- Moving half of an outdoor cable clamp. The conductor passes through it, and a nut underneath draws it down until the conductor is held.
- Conductors: 3.3 to 11 mm across, 100 A, pulling sideways with up to 100 N.
- Datum: the clamp body's top face, on the bolt's axis. A V groove 7 mm wide and 2 mm deep crosses that face.
- The body has a pocket 14 mm wide and 27 mm long, 19 mm deep, with the groove running across its 14 mm width. The conductor bears on the two walls, from 7 to 12.75 mm each side of the axis.
- The pocket's floor has a 10.6 mm hole; its underside is 22 mm below the datum. An M10 nut 8.4 mm high and a 2.2 mm lock washer go there.
- It must not turn with the nut.
- -40 to 55 °C, rain, decades of service.
- 200,000 a year, two in each cutout.

One piece must span 3.3 to 11 mm, so the eye and the thread length follow from the largest conductor.

- **Eye:** 13 mm hole for the 11 mm conductor. The ring is 22 mm across and 11 mm thick: it slides in the 14 mm pocket but can't turn there.
- **Saddle:** 35 mm long, so it presses beyond both walls, which end at 12.75 mm. The hole runs on as a shallow groove along its underside and centres the conductor. A crest on top stiffens the overhanging ends.
- **Shank:** M10 over 22 mm. With an 11 mm conductor the eye stands 9 mm high; 9 + 2.2 + 8.4 = 19.6 mm, so the nut still has its full thread.
- **Strength:** the ring's two sides have at least 75 mm² together, against 58 mm² in the thread, so in plain tension the thread is the weaker section.
- **Making:** investment cast in CuAl10 bronze with stock on the shank, which is then turned and threaded. Tin protects the contact with the conductor.

CAD program (build123d, mm):

```python
"""Eyebolt. Origin on the bolt's axis, 9 mm below the body's top face; the saddle lies on that face when no conductor is in."""

from build123d import *

BOX_TOP = 9
EYE_R = 11
EYE_Z = 2
EYE_T = 11
SADDLE_W = 12
SADDLE_L = 35
SADDLE_T = 4.2
CREST = (4.5, 30, 2)
EYE_HOLE = 13
EYE_HOLE_Z = 3.3
EYE_SHANK = 10
EYE_NECK = 9.5
EYE_RUN_OUT = -13
EYE_END = -35
MIN_Z = (Align.CENTER, Align.CENTER, Align.MIN)


def outline(corners):
    """A face from corners (x, y) or (x, y, radius)."""
    with BuildSketch() as sketch:
        Polygon(*[c[:2] for c in corners], align=None)
        for x, y, *radius in corners:
            if any(radius):
                fillet(sketch.vertices().sort_by_distance((x, y, 0))[0], radius[0])
    return sketch.sketch


def bore(plane, d, length, at=(0, 0), mode=Mode.SUBTRACT):
    """A round hole, or with Mode.ADD a round boss, that runs from a plane along its normal."""
    with Locations(plane * Pos(*at)):
        Cylinder(d / 2, length, align=MIN_Z, mode=mode)


stock = 0

with BuildPart() as eye:
    with BuildSketch(Plane.XZ):
        with Locations((0, EYE_Z)):
            Circle(EYE_R)
    extrude(amount=EYE_T / 2, both=True)
    fillet(eye.edges().filter_by(GeomType.CIRCLE), 1)
    with BuildSketch(Plane.XZ):
        add(outline(((-SADDLE_W / 2, BOX_TOP), (SADDLE_W / 2, BOX_TOP), (SADDLE_W / 2, BOX_TOP + SADDLE_T + 0.3, 3), (-SADDLE_W / 2, BOX_TOP + SADDLE_T + 0.3, 3))))
    extrude(amount=SADDLE_L / 2, both=True)
    wide, long, high = CREST
    with BuildPart(mode=Mode.PRIVATE) as crest:
        with BuildSketch(Plane.YZ.offset(-wide / 2)):
            with Locations((0, BOX_TOP + SADDLE_T - 1)):
                Ellipse(long / 2 + 1, high + 1)
            split(bisect_by=Plane.XZ.offset(-BOX_TOP - 1), keep=Keep.BOTTOM)
        extrude(amount=wide)
    add(crest.part)
    bore(Plane.XY.offset(EYE_END - stock), EYE_SHANK + 2 * stock, EYE_RUN_OUT - EYE_END + stock, mode=Mode.ADD)
    if not stock:
        chamfer(eye.edges().group_by(Axis.Z)[0], 1)
    bore(Plane.XY.offset(EYE_RUN_OUT), EYE_NECK, -EYE_RUN_OUT, mode=Mode.ADD)
    with BuildSketch(Plane.XZ):
        with Locations((0, EYE_HOLE_Z)):
            Circle(EYE_HOLE / 2)
    extrude(amount=SADDLE_L, both=True, mode=Mode.SUBTRACT)

result = eye.part
```
